Oil leaves a steering pump through this fitting, which must drop about 2 bar at 9.3 L/min to work the flow control valve, stop that valve's spool, and accept a pressure line with an M16 x 1.5 end to ISO 6149-1. Measured inward from the housing's face, there is a 23 mm seal recess to 3 mm, an M22 x 1.5 thread to 15.5, a 17 mm bore from 18 to 24.5, then the spool's 16 mm bore, with the spool's nose resting at 32. Delivery oil at up to 95 bar and 120 °C arrives round that nose, while a channel opening at 18 mm must receive the lower pressure from behind the drop, through a passage small enough to starve it when a relief valve opens; 20,000 a year.

Since the spool must rest on it, the fitting reaches 32 mm in with a closed nose, and oil enters through a 3.5 mm hole in the side. At 9.3 L/min that is 16 m/s, and with a flow coefficient of 0.75 the drop is about 2 bar. The nose is 11 mm across, which leaves 2.5 mm all round for the oil.

A 16.8 mm spigot with a 13.5 x 2 mm O-ring in the 17 mm bore keeps the two pressures apart. Ahead of it, a 1.5 mm hole at 15.5 mm passes the lower pressure to the channel.

It is turned from 25.4 mm hexagon bar in free-cutting steel 11SMnPb30 and zinc plated. The thinnest wall is at the 19.5 mm neck, round the M16 thread: 1.75 mm, or 98 mm2. Tightening to 40 N m pulls it with about 9 kN, or 93 MPa.

CAD program (FreeCAD, mm):

```python
"""Outlet fitting. Its closed nose stops the spool; oil enters by the orifice in its side."""

import FreeCAD as App
import Part
from FreeCAD import Vector
from math import cos, radians, sin, tan

BARREL_X = 43
RECESS_DEPTH = 1.5
VALVE_D = 16
PORT_M = 22
PITCH = 1.5
GLAND_DEPTH = 3
SPIGOT_D = 17
SPIGOT_PLAY = 0.2
NECK_D = 19.5
THREAD_END = 13
SPOOL_L = 32
SPOOL_TRAVEL = 6
OUTLET_M, OUTLET_DEPTH, OUTLET_MOUTH, OUTLET_BORE = 16, (15, 21.7), (17.8, 2.4, 15), 7  # ISO 6149-1 port M16 x 1.5 for the pressure line
FITTING_AF, FITTING_HEAD, FITTING_NOSE, ORIFICE_D, ORIFICE_Z, SENSE_HOLE_D, SENSE_HOLE_Z = 25.4, 5, (11, 24), 3.5, 26.3, 1.5, 15.5
NOSE_GROOVE_D = 13.9
NOSE_GROOVE_Z = (19.8, 22.5)
PORT_X = BARREL_X - RECESS_DEPTH
SPOOL_AT = THREAD_END + SPOOL_TRAVEL
FITTING_L = 2 * PORT_X - SPOOL_AT - SPOOL_L


def turned(points):
    """A round body about z, from (radius, height) points."""
    outline = Part.makePolygon([Vector(r, 0, z) for r, z in [*points, points[0]]])
    return Part.Face(outline).revolve(Vector(0, 0, 0), Vector(0, 0, 1), 360)


def drilled(d, depth):
    """The room that a 118 degree drill leaves along +z, to the depth of its tip."""
    return turned([(0, 0), (d / 2, 0), (d / 2, depth - 0.3 * d), (0, depth)])


def hexagon_head(af, z0, z1):
    """A hexagon with its outer corners, at z0, chamfered at 30 degrees."""
    r = af / 2 / cos(radians(30))
    corners = [Vector(r * cos(radians(a)), r * sin(radians(a)), z0) for a in range(0, 360, 60)]
    prism = Part.Face(Part.makePolygon(corners + corners[:1])).extrude(Vector(0, 0, z1 - z0))
    return prism.common(
        turned([(0, z0), (af / 2 - 0.3, z0), (af * 0.6, z0 + (af * 0.1 + 0.3) * tan(radians(30))), (af * 0.6, z1), (0, z1)])
    )


PORT_SHANK = [(NECK_D / 2, 0), (NECK_D / 2, GLAND_DEPTH), (PORT_M / 2 - 0.5, GLAND_DEPTH), (PORT_M / 2, GLAND_DEPTH + 0.5), (PORT_M / 2, THREAD_END - 1), (PORT_M / 2 - 1, THREAD_END)]
FITTING = [*PORT_SHANK, ((SPIGOT_D - SPIGOT_PLAY) / 2, THREAD_END), ((SPIGOT_D - SPIGOT_PLAY) / 2, FITTING_NOSE[1] - 0.6), (SPIGOT_D / 2 - 0.4, FITTING_NOSE[1]),
           (FITTING_NOSE[0] / 2, FITTING_NOSE[1]), (FITTING_NOSE[0] / 2, FITTING_L - 0.5), (FITTING_NOSE[0] / 2 - 0.5, FITTING_L)]
TAPER_R, CORE_R = OUTLET_MOUTH[0] / 2 - OUTLET_MOUTH[1] * tan(radians(OUTLET_MOUTH[2])), (OUTLET_M - PITCH) / 2
MOUTH = [(OUTLET_MOUTH[0] / 2, 0), (TAPER_R, OUTLET_MOUTH[1]), (CORE_R, OUTLET_MOUTH[1] + TAPER_R - CORE_R)]

(z0, z1), root = NOSE_GROOVE_Z, NOSE_GROOVE_D / 2
head_face = Vector(0, 0, -FITTING_HEAD)
part = (
    hexagon_head(FITTING_AF, -FITTING_HEAD, 0)
    .fuse(turned([(0, 0), *FITTING, (0, FITTING_L)]))
    .cut(turned([(root, z0), (VALVE_D, z0), (VALVE_D, z1), (root, z1)]))
    .cut(drilled(2 * CORE_R, OUTLET_DEPTH[1]).translated(head_face))
    .cut(drilled(OUTLET_BORE, FITTING_HEAD + FITTING_L - 2).translated(head_face))
    .cut(Part.makeCylinder(OUTLET_M / 2, OUTLET_DEPTH[0], head_face))
    .cut(turned([(0, 0), *MOUTH, (0, MOUTH[-1][1])]).translated(head_face))
)
for d, z in ((ORIFICE_D, ORIFICE_Z), (SENSE_HOLE_D, SENSE_HOLE_Z)):
    part = part.cut(Part.makeCylinder(d / 2, VALVE_D, Vector(0, 0, z), Vector(1, 0, 0)))

result = part.removeSplitter()
Part.show(result)
```
